We need the right side wall of a switch box. Take y from the box's near outer face, z from the underside of its floor, and depth inward from this wall's outer face.

Floor and end walls are one folded sheet 1.5 mm thick, 608 mm long outside, with lips 13 mm wide along the top of both ends. Two covers rest on the wall, their undersides at z 213.5. One is screwed down with an M4 at y 249, depth 23. The other's fastener needs a 12 mm hole at y 351, depth 14.

A carrying handle, backed by its own plate inside, has M6 screws at y 213 and 307, z 133, and pulls up with 300 N. An interlock shelf pushes along y with 640 N, shared by studs at y 340, 468 and 574, z 140. A partition meets the wall at y 280 to 300.

Openings to the outside: 2.4 mm at most. Quantity: 2,000 a year.

The wall has to join the floor and both ends, carry two covers and take pushes in its own plane. One folded sheet does all of that without dedicated tools, so I laser-cut and bend it from 1.5 mm DC01, to be spot-welded in and powder-coated with the box.

Flanges 20 mm wide turn inward at the floor and both ends. They lie flat inside the folded sheet and give the spot welds their lap. The shelf's 640 N runs along the wall and leaves through these laps.

The top flange is 13 mm wide and stops 0.5 mm short of the end lips. That is too narrow for fasteners 14 and 23 mm in, so it widens to 34 mm over a length of 132 mm around them.

Where floor and end flanges meet, the bends need relief. I make it a slit 1.5 mm high, which keeps the lower corners within the 2.4 mm limit. The handle's holes are 6.6 mm, for M6.

CAD program (CadQuery, mm):

```python
"""Right wall. x = 0 is the middle of the box, and the wall's outer face lies at x = 209;
y = 0 is the covers' near edge, 2 before the box's near outer face; z = 0 is the underside of the floor."""

import cadquery as cq

SHEET = 1.5
CLEAR = {3.5: 4, 5: 5.5, 6: 6.6, 8: 9, 10: 11}
CLINCH_HOLE = {4: 5.4, 5: 6.4, 6: 8.7}
COVER_W, BOX_L = 424, 610
TOP, FLOOR = 370, 155
FRONT, SIDE = 2, 3  # the walls stand so far inside the covers' edges
HALF = COVER_W / 2 - SIDE
WALL_H = TOP - SHEET - FLOOR
LIP, LAP = 13, 20  # top flanges and spot-welded laps
LUG_X, LUG_Y = 175, (236, 368)  # wider flange for the cover fasteners
SWITCH_COVER_SCREWS = [(side * 186, 251) for side in (-1, 1)]
CABLE_COVER_STUDS = [(side * 195, 353) for side in (-1, 1)]
RECEPTACLE_HOLE = 12
HANDLE_PITCH = 94
SIDE_HANDLE_Y, SIDE_HANDLE_Z = 262, 288  # over the centre of mass


def about(size, middle=0):
    return middle - size / 2, middle + size / 2


def block(x, y, z):
    """A box between two limits along each axis."""
    return (
        cq.Workplane("XY")
        .box(x[1] - x[0], y[1] - y[0], z[1] - z[0], centered=False)
        .translate((x[0], y[0], z[0]))
    )


def bent(outside, inside, bends):
    """Bent sheet: the outside block less the inside one, both rounded at the bends."""
    return (
        block(*outside).edges(bends).fillet(2 * SHEET)
        .cut(block(*inside).edges(bends).fillet(SHEET))
    )


inner = HALF - SHEET  # inner face of the wall

# lower half with the floor lap
length = (FRONT + 2 * SHEET, BOX_L - 2 * SHEET)
wall = bent(
    ((HALF - LAP, HALF), length, (SHEET, WALL_H / 2)),
    ((HALF - LAP, inner), length, (2 * SHEET, WALL_H / 2)),
    ">X and <Z",
)
for y in (FRONT, BOX_L):  # the reliefs are slits, so that the floor's corners are shut to IP30
    wall = wall.cut(block((inner, HALF), about(6 * SHEET, y), (3 * SHEET, WALL_H)))

# upper half with the top flange
length = (FRONT + LIP + 0.5, BOX_L - LIP - 0.5)
wall = wall.union(
    bent(
        ((HALF - LIP, HALF), length, (WALL_H / 2, WALL_H)),
        ((HALF - LIP, inner), length, (WALL_H / 2, WALL_H - SHEET)),
        ">X and >Z",
    )
)

# front and rear laps
height = (4 * SHEET, WALL_H - 2 * SHEET)
wall = wall.union(
    bent(
        ((HALF - LAP, HALF), (FRONT + SHEET, BOX_L - SHEET), height),
        ((HALF - LAP, inner), (FRONT + 2 * SHEET, BOX_L - 2 * SHEET), height),
        "|Z and >X",
    )
)

# lug and its fastener holes
flange = (WALL_H - SHEET, WALL_H)
wall = wall.union(block((LUG_X, HALF - LIP), LUG_Y, flange).edges("|Z and <X").fillet(5))
for points, d in (
    (SWITCH_COVER_SCREWS[1:], CLINCH_HOLE[4]),
    (CABLE_COVER_STUDS[1:], RECEPTACLE_HOLE),
):
    wall = wall.cut(
        cq.Workplane("XY", origin=(0, 0, flange[0])).pushPoints(points).circle(d / 2).extrude(SHEET)
    )

# side handle holes
wall = wall.cut(
    cq.Workplane("YZ", origin=(inner, 0, 0))
    .pushPoints([(y, SIDE_HANDLE_Z - FLOOR) for y in about(HANDLE_PITCH, SIDE_HANDLE_Y)])
    .circle(CLEAR[6] / 2)
    .extrude(SHEET)
)

result = wall
```
